- Closes a servo's gearbox, holds the upper ends of its shafts, and carries the mounting ears.
- Datum: centre of the case in the seam below this cover; outline there 40 x 20 mm.
- Output at x = -10: bearing 13 x 3.5 mm from z = 10.6, loaded with up to 470 N; above it a 6 x 1 O-ring on a 6 mm shaft. The arm turns from z = 18.3 up.
- Bushes 3 mm long, lower faces at z = 10.5: 5.0 mm across at x = 0.75, 3.5 mm at x = 9.65. The gears under them reach z = 10.4; the wheel at x = 0.75 is 14.5 mm across from z = 8.1.
- Output wheel 17.0 mm across, z = 3.5 to 7.7. A peg on it, 1.8 mm wide at radius 5.6 to 8.4, reaches z = 10.3 and must stop 100 degrees either side of -x; 516 N.
- Gear carrier's rim: a slot shape, 37.9 x 17.9 mm and 2.5 high, lines up the shafts.
- Gasket: bears on this cover's lower face, 0.4 to 1.1 mm in from the outline.
- Four 2 mm screws at x = ±17.5, y = ±7.5, reaching z = 8.7.
- Mounting: ear undersides at z = 2.6, screws on 48.5 x 10 mm.
- Wet, muddy use; 20,000 a year.

One moulding in PA6-GF30 puts all the upper shaft seats in the same tool, so their spacing repeats. It parts under the ears, which are 3 mm thick with a sloping rib each. Their 4.4 mm holes are open at the tip.

The gear room is a slot with round ends, 37.8 x 17.8 mm at its mouth. It leaves 0.3 mm round the output wheel, and its solid corners hold the screws' pilot holes. The carrier's rim wedges in the tapered mouth.

The bearing sits in a 12.96 mm seat against a shoulder, in a boss that runs into the walls to carry the 470 N. Ribs tie it to the two bush bosses. Above it, a 7.7 mm gland squeezes the O-ring by about a seventh.

Two lugs beside the boss meet the peg over 1.6 x 2.3 mm. At full stall that is about 140 MPa, so they are a guard against overtravel and not a working stop.

The model, in FreeCAD:

```python
"""Top cover. Its origin lies in the seam below it; the _z heights count from the case's underside, 25.5 mm lower."""

import math
import FreeCAD as App
import Part
from FreeCAD import Vector

case_l, case_w, case_r = 40.0, 20.0, 1.5
seam_high = 25.5
shoulder_z = 38.5
crown_z = 40.5
wall = 1.2
draft, steep = 0.6, 3.0  # degrees, on walls and on low steps
edge_r = 0.4
lead_in = 0.3
screw_x, screw_y, screw_d, screw_len = 17.5, 7.5, 2.0, 32
screw_pilot = 1.75
screw_places = [(sx * screw_x, sy * screw_y) for sx in (-1, 1) for sy in (-1, 1)]
output_x = -10.0
last_centres = 10.75
stage_centres = 8.9
centre_x = output_x + last_centres
short_x = centre_x + stage_centres
travel = 180.0
overtravel = 10.0
crown_r, crown_end, crown_slope = 9.4, 16.7, 30.0
pad_z, pad_x, tongue_r = 40.9, 2.2, 2.0
boss_d, boss_z, shaft_hole = 12.8, 42.0, 6.3
ear_z, ear_t, ear_span, ear_root, ear_tip = 28.1, 3.0, 54.0, 18.0, 17.2
mount_x, mount_y, mount_d, mount_slot = 48.5, 10.0, 4.4, 3.7  # standard-servo mounting pattern
rib_t, rib_root_z, rib_tip_z = 1.7, 34.6, 32.0
gear_wall = 1.1  # leaves 0.3 round the output wheel
lug_r, lug_end, lug_gap = 6.8, -5.4, 0.3  # travel stops: inner radius, end, and room to the gears
seat_wall = 1.5  # round the upper bearing and the bushes
notch_h = 2.2
end_play = 0.1  # at each face of a compound gear, and along the output shaft
gear_1_z = 26.4
gear_1_h = 2.5
gear_3_z = gear_1_z + gear_1_h + end_play
gear_top = 35.9
bush_d = 5.0
small_bush_d = 3.5
bush_h = 3.0
bush_proud = 0.2
cover_bush_z = gear_top + end_play
grip = 0.04  # what a moulded seat is tight by; the bushes' knurl bites deeper, and each bearing is trapped both ways
output_z, wheel_4_t = gear_3_z, 4.2
bearing_d = 13.0
bearing_w = 3.5
ring_t = 0.75
upper_z = 36.1
relief_h = 0.2
gland_d = 7.7
gland_z = 41.0
peg_t = 1.8
root = case_l / 2 - 0.6
UP = Vector(0, 0, 1)


def level(z):
    return z - seam_high


def lean(height, angle=draft):
    return height * math.tan(math.radians(angle))


def closed(*steps):
    """Closed wire in XY; a step is a line's end (x, y) or an arc's middle and end (x, y, x, y)."""
    edges = []
    last = Vector(*steps[-1][-2:], 0)
    for step in steps:
        end = Vector(*step[-2:], 0)
        if len(step) == 2:
            edges.append(Part.LineSegment(last, end).toShape())
        else:
            edges.append(Part.Arc(last, Vector(*step[:2], 0), end).toShape())
        last = end
    return Part.Wire(edges)


def tapered(outline, z, height, angle=draft):
    """Solid on outline(0) that leans inwards by the angle."""
    foot, top = outline(0.0), outline(lean(height, angle))
    foot.translate(Vector(0, 0, z))
    top.translate(Vector(0, 0, z + height))
    return Part.makeLoft([foot, top], True, True)


def top_edges(shape):
    top = max(e.CenterOfMass.z for e in shape.Edges)
    return [e for e in shape.Edges if e.CenterOfMass.z > top - 1e-3]


def case_outline(inset=0.0):
    x, y, r = case_l / 2 - inset, case_w / 2 - inset, max(case_r - inset, 0.3)
    k = r * (1 - math.sqrt(0.5))
    return closed((x - r, -y), (x - k, -y + k, x, -y + r), (x, y - r), (x - k, y - k, x - r, y),
                  (-x + r, y), (-x + k, y - k, -x, y - r), (-x, -y + r), (-x + k, -y + k, -x + r, -y))


def gear_room_outline(inset=0.0):
    x, r = (case_l - case_w) / 2, case_w / 2 - gear_wall - inset
    return closed((x, -r), (x + r, 0, x, r), (-x, r), (-x - r, 0, -x, -r))


def crown_outline(inset, end):
    r = crown_r - inset
    return closed((end, -r), (end, r), (output_x, r), (output_x - r, 0, output_x, -r))


def hollow_outline(inset=0.0):
    y, end, r = crown_r - wall - inset, crown_end - 2 * wall - inset, 2.0 - inset
    k = r * (1 - math.sqrt(0.5))
    return closed((end - r, -y), (end - k, -y + k, end, -y + r), (end, y - r), (end - k, y - k, end - r, y),
                  (output_x, y), (output_x - y, 0, output_x, -y))


def pad_outline(inset=0.0):
    """The pad with its tongue, which runs into it by hollow fillets."""
    tongue = tongue_r + lean(pad_z - shoulder_z, steep)
    x = pad_x - tongue_r
    y = math.sqrt((tongue + tongue_r) ** 2 - (centre_x - x) ** 2)
    a = math.atan2(-y, centre_x - x)
    r = tongue_r + inset
    mid_x, mid_y = x + r * math.cos(a / 2), y + r * math.sin(a / 2)
    end_x, end_y = x + r * math.cos(a), y + r * math.sin(a)
    side, end = crown_r - inset, crown_end - inset
    return closed((x + r, side), (x + r, y), (mid_x, mid_y, end_x, end_y),
                  (centre_x - tongue + inset, 0, end_x, -end_y), (mid_x, -mid_y, x + r, -y),
                  (x + r, -side), (end, -side), (end, side))


def ear_outline(inset=0.0):
    a = math.atan2((ear_root - ear_tip) / 2, ear_span / 2 - root)
    b = (math.pi / 2 - a) / 2
    x = ear_span / 2 - edge_r
    y = ear_root / 2 - (x - root) * math.tan(a) - edge_r / math.cos(a)
    r = edge_r - inset
    root_y = ear_root / 2 - inset / math.cos(a)
    mid_x, mid_y = x + r * math.cos(b), y + r * math.sin(b)
    end_x, end_y = x + r * math.sin(a), y + r * math.cos(a)
    return closed((root, -root_y), (end_x, -end_y), (mid_x, -mid_y, x + r, -y),
                  (x + r, y), (mid_x, mid_y, end_x, end_y), (root, root_y))


def slot_outline(inset=0.0):
    x, y = mount_x / 2, mount_slot / 2 - inset
    return closed((x, -y), (x + mount_d, -y), (x + mount_d, y), (x, y))


def rib_outline(inset=0.0):
    x1, x2, y = root + inset, ear_span / 2 - lean(ear_t) - inset, rib_t / 2 - inset
    return closed((x1, -y), (x2, -y), (x2, y), (x1, y))


def top_cover_skin():
    """The top cover's outside; its origin lies in the upper seam."""
    pad = tapered(pad_outline, level(shoulder_z), pad_z - shoulder_z, steep)
    slope = Vector(math.cos(math.radians(crown_slope)), 0, math.sin(math.radians(crown_slope)))
    pad = pad.cut(Part.makeCylinder(case_l, case_l, Vector(crown_end - 0.1, 0, level(shoulder_z)), slope))
    pad = pad.makeFillet(1.0, [e for e in pad.Edges if e.CenterOfMass.x > crown_end - 2 and 1 < e.Length < 4])
    pad = pad.makeFillet(0.25, top_edges(pad))

    crown = tapered(lambda inset: crown_outline(inset, pad_x + 1 - inset), level(shoulder_z), crown_z - shoulder_z, steep)
    crown = crown.makeFillet(edge_r, [e for e in top_edges(crown) if e.CenterOfMass.x < pad_x])

    foot = Part.Face(case_outline()).extrude(Vector(0, 0, level(ear_z)))
    body = tapered(case_outline, level(ear_z), shoulder_z - ear_z)
    body = body.makeFillet(edge_r, top_edges(body))

    boss_h = boss_z - crown_z
    boss = Part.makeCone(boss_d / 2, boss_d / 2 - lean(boss_h, steep), boss_h, Vector(output_x, 0, level(crown_z)))
    boss = boss.makeFillet(edge_r, top_edges(boss))
    skin = foot.fuse([body, crown, pad, boss]).removeSplitter()

    # ears with open mounting holes
    ear = tapered(ear_outline, level(ear_z), ear_t)
    for y in (-mount_y / 2, mount_y / 2):
        hole = Part.makeCone(mount_d / 2, mount_d / 2 + lean(ear_t), ear_t, Vector(mount_x / 2, y, level(ear_z)))
        slot = tapered(slot_outline, level(ear_z), ear_t, -draft)
        slot.translate(Vector(0, y, 0))
        ear = ear.cut(hole).cut(slot)

    # sloping rib on each ear
    rib = tapered(rib_outline, level(ear_z + ear_t), rib_root_z - ear_z)
    fall = (rib_root_z - rib_tip_z) / ((ear_span - case_l) / 2)
    rib = rib.cut(Part.makeCylinder(case_w, case_w, Vector(case_l / 2, 0, level(rib_root_z)), Vector(fall, 0, 1)))

    ear = ear.fuse(rib).removeSplitter()
    return skin.fuse([ear, ear.rotated(Vector(0, 0, 0), UP, 180)]).removeSplitter()


ledge_z, ceiling_z, boss_face, bearing_top = shoulder_z - wall, crown_z - wall, cover_bush_z + bush_proud, upper_z + bearing_w
bushes = ((centre_x, bush_d), (short_x, small_bush_d))

# gear room, whose mouth is the gear carrier's taper seat, and the hollow of the crown
room = tapered(gear_room_outline, 0, level(ledge_z))
room = room.makeFillet(edge_r, top_edges(room))
hollow = tapered(hollow_outline, level(ledge_z), ceiling_z - ledge_z, steep)
hollow = hollow.makeFillet(edge_r, top_edges(hollow))
cover = top_cover_skin().cut(room.fuse(hollow))

# the bearing's boss, which runs into the walls, and the two bushes' bosses, tied by ribs
face_z = level(boss_face)
boss_h = ceiling_z - boss_face
rib_y = crown_r - lug_gap
end_boss = Part.Face(crown_outline(lug_gap, lug_end)).extrude(Vector(0, 0, boss_h))
end_boss.translate(Vector(0, 0, face_z))
bosses = [
    Part.makeCylinder(bearing_d / 2 + seat_wall, boss_h, Vector(output_x, 0, face_z)),
    Part.makeBox(crown_end - output_x - 2 * wall, wall, boss_h, Vector(output_x, -wall / 2, face_z)),
]
for x, d in bushes:
    bosses.append(Part.makeCylinder(d / 2 + seat_wall, boss_h, Vector(x, 0, face_z)))
    bosses.append(Part.makeBox(wall, 2 * rib_y, boss_h, Vector(x - wall / 2, -rib_y, face_z)))
inside = end_boss.fuse(bosses).removeSplitter()

# two lugs that stop the output gear's peg
lug_z = output_z + wheel_4_t + lug_gap
lug_h = boss_face - lug_z
lugs = []
for side in (-1, 1):
    lug = Part.makeBox(case_w, case_w, lug_h, Vector(0, -side * (peg_t / 2 + case_w / 2) - case_w / 2, 0))
    lug.rotate(Vector(0, 0, 0), UP, side * (180 - travel / 2 - overtravel))
    lug.translate(Vector(output_x, 0, level(lug_z)))
    lug = lug.common(Part.makeBox(case_w, 2 * rib_y, lug_h, Vector(lug_end - case_w, -rib_y, level(lug_z))))
    lugs.append(lug.cut(Part.makeCylinder(lug_r, lug_h, Vector(output_x, 0, level(lug_z)))))
cover = cover.fuse(inside.fuse(lugs).removeSplitter()).removeSplitter()

# bearing seat, relief for its inner ring, O-ring gland and shaft hole
seat, relief = (bearing_d - grip) / 2, bearing_d / 2 - ring_t
profile = [(0, boss_face), (lug_r, boss_face), (seat, boss_face + lead_in), (seat, bearing_top), (relief, bearing_top), (gland_d / 2, bearing_top + relief_h),
           (gland_d / 2, gland_z), (shaft_hole / 2, gland_z), (shaft_hole / 2, boss_z), (0, boss_z), (0, boss_face)]
profile = Part.makePolygon([Vector(output_x + r, 0, level(z)) for r, z in profile])
cover = cover.cut(Part.Face(profile).revolve(Vector(output_x, 0, 0), UP, 360))
for x, d in bushes:
    place = Vector(x, 0, face_z)
    cover = cover.cut(Part.makeCylinder((d - grip) / 2, bush_h - bush_proud, place))
    cover = cover.cut(Part.makeCone(d / 2 + lead_in, d / 2 - 0.1, lead_in + 0.1, place))

# pilot holes for the case screws
depth = notch_h + screw_len + 1.0 - seam_high
for x, y in screw_places:
    place = Vector(x, y, 0)
    cover = cover.cut(Part.makeCone(screw_pilot / 2 + lean(depth) / 3, screw_pilot / 2 - 2 * lean(depth) / 3, depth, place))
    cover = cover.cut(Part.makeCone(screw_d / 2, screw_pilot / 2 - 0.1, 0.5, place))

result = cover.removeSplitter()
Part.show(result)
```
